This base carries a robot arm on a bench and houses its shoulder motor; 200 are needed a year, for dry indoor use. From the shoulder axis at bench level, x to the rear, it meets M12 bench threads at x -55.5 and 144.5, y ±95; 8 mm dowels at x 44.5, y ±95; a drive plate 160 × 154 × 18 mm, corners 10, centred at x 20, top at z 211, with M8 screws at x -50 and 74, y ±68, and 6 mm dowels at x 30, y ±70; a 110 mm flange and 80 mm square motor hanging under that plate to z 43; a cable post threaded M32 × 1.5 at x 142; transport brackets on the top, with M8 screws at x 146, y ±68; and flat end covers with M4 screws at y ±72, z 10 and 201. The arm twists it with 281 N m and tilts it with about 1.6 kN m at the bench, three earth wires end inside, and the folded arm passes 230 mm from the axis.

A box open at both ends, with a foot along each side, is one constant section. So it is extruded in 6063-T6 and sawn to 237 mm, and the motor's wiring is reached from the ends.

The tilt pulls each of two M12 bolts with about 1,600 / 0.19 / 2 = 4.2 kN, which the 17 mm foot takes 11 mm from the wall. A 24 mm washer would foul that wall by 1 mm, so the lowest groove, 1.5 mm deep, makes room for it. Ten shallower grooves run above.

The side walls are 21 mm thick. The pocket for the drive plate leaves only 8 mm of the 26 mm roof, so the M8 threads, 14 mm deep, run down into the walls instead. The pocket has 0.25 mm of play all round, as the dowels locate the plate. A 113 mm opening passes the flange, and a driver for the three M4 earth threads in the floor. Cut edges are broken by 0.4 mm.

The model, in FreeCAD:

```python
"""Base housing."""

import math
import FreeCAD as App
import Part
from FreeCAD import Vector

BASE_H = 211
LEAD_IN = 0.5
EDGE_BREAK = 0.4  # on cut edges that a hand meets
PITCH = {3: 0.5, 4: 0.7, 5: 0.8, 6: 1, 8: 1.25}
TAP_DRILL = {3: 2.5, 4: 3.3, 5: 4.2, 6: 5, 8: 6.8}
DRILL_POINT, REAM_STOCK = 140, 0.2
UP, DOWN = 1, -1


class Holes:
    """Like holes that start on the face at z and run UP or DOWN from it."""

    def __init__(self, name, spots, z, way, d, depth, blind=False, thread=0, thread_depth=0, ream=0, ream_depth=0):
        self.name = name
        self.spots = spots
        self.z = z
        self.way = way
        self.d = d
        self.depth = depth  # of the full diameter
        self.blind = blind
        self.thread = thread
        self.thread_depth = thread_depth
        self.ream = ream
        self.ream_depth = ream_depth


def tapped(name, spots, z, way, m, depth):
    return Holes(name, spots, z, way, TAP_DRILL[m], depth + 2 * PITCH[m], blind=True, thread=m, thread_depth=depth)


def tapped_through(name, spots, z, way, m, depth):
    return Holes(name, spots, z, way, TAP_DRILL[m], depth, thread=m, thread_depth=depth)


def reamed(name, spots, z, way, d, depth, blind=True):
    return Holes(name, spots, z, way, round(d - REAM_STOCK, 1), depth + 1.5 * blind, blind=blind, ream=d, ream_depth=depth)


def both_sides(*spots):
    return [(x, side * y) for x, y in spots for side in (-1, 1)]


BASE_FRONT, BASE_REAR = -74, 163  # ends of the extrusion
BASE_W, FOOT_W, FOOT_T = 168, 210, 17
BASE_SIDE, BASE_ROOF = 21, 26  # walls
BASE_CORNER, BASE_INNER_CORNER, FOOT_CORNER = 5, 6, 1.5
RIB_FIRST, RIB_PITCH, RIB_COUNT, RIB_GROOVE = 23, 5, 10, (2.5, 1)
BASE_MIDDLE = (BASE_FRONT + BASE_REAR) / 2
FOOT_PITCH = (200, 190)
WASHER_RELIEF = (3.2, 1.5)  # the lowest groove, in which the foot bolts' ISO 7089 M12 washers lie flat: height and depth
BASE_END_SPOTS = [(y, z) for y in (-72, 72) for z in (10, BASE_H - 10)]
BASE_POST_X = 142
POST_THREAD = 32
SHOULDER_SEAT_SIZE, SHOULDER_SEAT_X, SHOULDER_SEAT_H, SEAM = (160, 154, 10), 20, 18, 0.25  # length, width and corner
SHOULDER_POCKET = tuple(size + k * SEAM for size, k in zip(SHOULDER_SEAT_SIZE, (2, 2, 1)))
SHOULDER_OPENING = 113
SHOULDER_SEAT_Z = BASE_H - SHOULDER_SEAT_H
SHOULDER_SEAT_SPOTS, SEAT_DOWEL_SPOTS, TRANSPORT_SPOTS = both_sides((-50, 68), (74, 68)), both_sides((30, 70)), both_sides((146, 68))
DOWEL_L = 20
DOWEL_PRESS = 5.98
BASE_EARTHS = [(4, -46), (34, 0), (4, 46)]
FOOT_HOLES = Holes("foot bolts M12", both_sides(*[(BASE_MIDDLE + s * FOOT_PITCH[0] / 2, FOOT_PITCH[1] / 2) for s in (-1, 1)]), 0, UP, 13, FOOT_T)
FOOT_DOWELS = reamed("foot dowels 8 H7", both_sides((BASE_MIDDLE, FOOT_PITCH[1] / 2)), 0, UP, 8, FOOT_T, blind=False)
BASE_EARTH_HOLES = tapped_through("earth screws", BASE_EARTHS, 0, UP, 4, FOOT_T)
BASE_TOP_HOLES = [
    tapped("reducer seat", SHOULDER_SEAT_SPOTS, SHOULDER_SEAT_Z, DOWN, 8, 14),
    reamed("reducer seat's dowels", SEAT_DOWEL_SPOTS, SHOULDER_SEAT_Z, DOWN, DOWEL_PRESS, DOWEL_L / 2),
    tapped("transport brackets", TRANSPORT_SPOTS, BASE_H, DOWN, 8, 16),
]
BASE_END_HOLES = tapped("end plates", BASE_END_SPOTS, 0, DOWN, 4, 10)


def end_planes(front, rear):
    """The two cut ends of an extrusion, each looking outward."""
    return (
        App.Placement(Vector(front, 0, 0), App.Rotation(Vector(0, -1, 0), Vector(0, 0, 1), Vector(-1, 0, 0), "ZXY")),
        App.Placement(Vector(rear, 0, 0), App.Rotation(Vector(0, 1, 0), Vector(0, 0, 1), Vector(1, 0, 0), "ZXY")),
    )


def drill(part, *tables, on=App.Placement()):
    """Cuts the holes out of the part."""
    tools = []
    for holes in tables:
        way = on.Rotation.multVec(Vector(0, 0, holes.way))
        for x, y in holes.spots:
            mouth = on.multVec(Vector(x, y, holes.z))
            tools.append(Part.makeCylinder(holes.d / 2, holes.depth, mouth, way))
            if holes.thread:
                tools.append(Part.makeCylinder(holes.thread / 2, holes.thread_depth, mouth, way))
            if holes.ream:
                tools.append(Part.makeCylinder(holes.ream / 2, holes.ream_depth, mouth, way))
            if holes.blind:
                point = holes.d / 2 / math.tan(math.radians(DRILL_POINT / 2))
                tools.append(Part.makeCone(holes.d / 2, 0, point, mouth + way * holes.depth, way))
    return part.cut(tools).removeSplitter()


def recess(part, x, z, d, depth, lead_in=LEAD_IN):
    """Cuts a round seat with a lead-in chamfer down into the part."""
    mouth, way = Vector(x, 0, z), Vector(0, 0, -1)
    part = part.cut(Part.makeCylinder(d / 2, depth, mouth, way))
    if lead_in:
        part = part.cut(Part.makeCone(d / 2 + lead_in, d / 2, lead_in, mouth, way))
    return part.removeSplitter()


def rounded_face(corners):
    """A face in XY with square corners, each given as x, y and its radius."""
    points = [Vector(x, y, 0) for x, y, r in corners]
    count = len(points)
    starts, ends, edges = [], [], []
    for i, (x, y, r) in enumerate(corners):
        p = points[i]
        back = (points[i - 1] - p).normalize()
        ahead = (points[(i + 1) % count] - p).normalize()
        starts.append(p + back * r)
        ends.append(p + ahead * r)
    for i, (x, y, r) in enumerate(corners):
        if r:
            middle = points[i] + (starts[i] + ends[i] - points[i] * 2) * (1 - math.sqrt(0.5))
            edges.append(Part.Arc(starts[i], middle, ends[i]).toShape())
        edges.append(Part.LineSegment(ends[i], starts[(i + 1) % count]).toShape())
    return Part.Face(Part.Wire(edges))


def rounded_rectangle(x, y, length, width, r):
    """A rounded rectangle in XY, centred on x, with its low side at y."""
    x0, x1 = x - length / 2, x + length / 2
    return rounded_face([(x0, y, r), (x1, y, r), (x1, y + width, r), (x0, y + width, r)])


def extrude_length(face, front, rear):
    """Stands a face from XY upright at the front and extrudes it to the rear."""
    face = face.copy()
    face.Placement = App.Placement(Vector(front, 0, 0), App.Rotation(Vector(0, 1, 0), Vector(0, 0, 1), Vector(1, 0, 0), "ZXY"))
    return face.extrude(Vector(rear - front, 0, 0))


def cut_length(outline, openings, front, rear):
    """A length of extrusion, with the edges broken round the outline of both ends."""
    length = extrude_length(outline, front, rear)
    end_edges = [e for e in length.Edges if min(abs(e.CenterOfMass.x - front), abs(e.CenterOfMass.x - rear)) < 1e-4]
    length = length.makeChamfer(EDGE_BREAK, end_edges)
    return length.cut(extrude_length(openings, front, rear)).removeSplitter()


def base_outline():
    return rounded_face([
        (-FOOT_W / 2, 0, FOOT_CORNER),
        (FOOT_W / 2, 0, FOOT_CORNER),
        (FOOT_W / 2, FOOT_T, FOOT_CORNER),
        (BASE_W / 2, FOOT_T, 0),
        (BASE_W / 2, BASE_H, BASE_CORNER),
        (-BASE_W / 2, BASE_H, BASE_CORNER),
        (-BASE_W / 2, FOOT_T, 0),
        (-FOOT_W / 2, FOOT_T, FOOT_CORNER),
    ])


def base_openings():
    """The grooves and the cavity, within the outline."""
    openings = [rounded_rectangle(0, FOOT_T, BASE_W - 2 * BASE_SIDE, BASE_H - BASE_ROOF - FOOT_T, BASE_INNER_CORNER)]
    for side in (-1, 1):
        y = side * BASE_W / 2
        openings.append(rounded_rectangle(y, FOOT_T, 2 * WASHER_RELIEF[1], WASHER_RELIEF[0], 0.4))
        for k in range(RIB_COUNT):
            z = RIB_FIRST + k * RIB_PITCH - RIB_GROOVE[0] / 2
            openings.append(rounded_rectangle(y, z, 2 * RIB_GROOVE[1], RIB_GROOVE[0], 0.5))
    return base_outline().common(Part.makeCompound(openings))


base = cut_length(base_outline(), base_openings(), BASE_FRONT, BASE_REAR)

pocket_l, pocket_w, pocket_corner = SHOULDER_POCKET
pocket = rounded_rectangle(SHOULDER_SEAT_X, -pocket_w / 2, pocket_l, pocket_w, pocket_corner)
pocket.translate(Vector(0, 0, BASE_H))
base = base.cut(pocket.extrude(Vector(0, 0, -SHOULDER_SEAT_H))).removeSplitter()
pocket_edges = [
    e for e in base.Edges
    if abs(e.CenterOfMass.z - BASE_H) < 1e-4
    and abs(e.CenterOfMass.x - SHOULDER_SEAT_X) < pocket_l / 2 + 0.1
    and abs(e.CenterOfMass.y) < pocket_w / 2 + 0.1
]
base = base.makeChamfer(EDGE_BREAK, pocket_edges)

base = recess(base, 0, SHOULDER_SEAT_Z, SHOULDER_OPENING, BASE_ROOF - SHOULDER_SEAT_H)
base = recess(base, BASE_POST_X, BASE_H, POST_THREAD, BASE_ROOF, lead_in=0)
base = drill(base, FOOT_HOLES, FOOT_DOWELS, BASE_EARTH_HOLES, *BASE_TOP_HOLES)
for end in end_planes(BASE_FRONT, BASE_REAR):
    base = drill(base, BASE_END_HOLES, on=end)

result = base
Part.show(result)
```
